Columns of posts hold the decks of a walking-assist robot apart. This post serves the two lower storeys, four to a storey.

- Faces of the two decks: 137 mm apart, parallel.
- The decks have 9 mm holes on the column's axis. M8 studs, 40 mm long, join one post to the next through an 8 mm deck; at the bottom an M8 countersunk screw comes up through the base deck.
- Load: up to 1,000 N of compression in a rear post when the user leans on one handle, and 500 N of pull in a front one.
- Students must be able to tighten and undo it by hand in a crowded frame.
- 40 a year.

Length and squareness matter most, since four posts set how level a deck lies. Turning gives both: the ends are faced in the lathe, and the M8 threads lie on the same axis.

The load hardly counts. At its weakest, across the 5 mm hole for a tommy bar, a 20 mm bar has about 215 mm² left, so 1,000 N is under 5 MPa, and aluminium 6061-T6 is ample. I choose 20 mm for the seat: around a 9 mm hole, and inside the 0.5 mm chamfer, it leaves a ring 5 mm wide that bears on the deck and keeps the column upright.

Both ends are tapped 20 mm deep. A 40 mm stud centred in an 8 mm deck enters each post by 16 mm, so it never bottoms. A 5 mm cross hole, 40 mm from one end, takes a tommy bar, because a round post gives a spanner no hold.

The part in OpenSCAD (millimetres):

```openscad
// Short post.

$fn = 96;

THREAD_D = 8;
PITCH = 1.25;
CORE = 6.8;
LEAD = 0.5;  // lead-in chamfer
POST_D = 20;
POST_SHORT = 137;
POST_TAP = 20;
TOMMY_D = 5;
TOMMY_AT = 40;
eps = 0.01;

// The room of a blind tapped hole, from z = 0 downward: the thread, and the drilling three pitches deeper.
module tapped(d, depth) {
    deep = depth + 3 * PITCH;
    point = CORE / 2 / tan(59);
    rotate_extrude()
        polygon([
            [0, eps], [d / 2, eps], [d / 2, -depth],
            [CORE / 2, -depth], [CORE / 2, -deep], [0, -deep - point]
        ]);
}

module bar(length) {
    r = POST_D / 2;
    rotate_extrude()
        polygon([
            [0, 0], [r - LEAD, 0], [r, LEAD],
            [r, length - LEAD], [r - LEAD, length], [0, length]
        ]);
}

difference() {
    bar(POST_SHORT);

    translate([0, 0, POST_SHORT])
        tapped(THREAD_D, POST_TAP);
    rotate([180, 0, 0])
        tapped(THREAD_D, POST_TAP);

    // for a tommy bar
    translate([0, 0, TOMMY_AT])
        rotate([90, 0, 0])
            cylinder(d = TOMMY_D, h = 2 * POST_D, center = true);
}
```
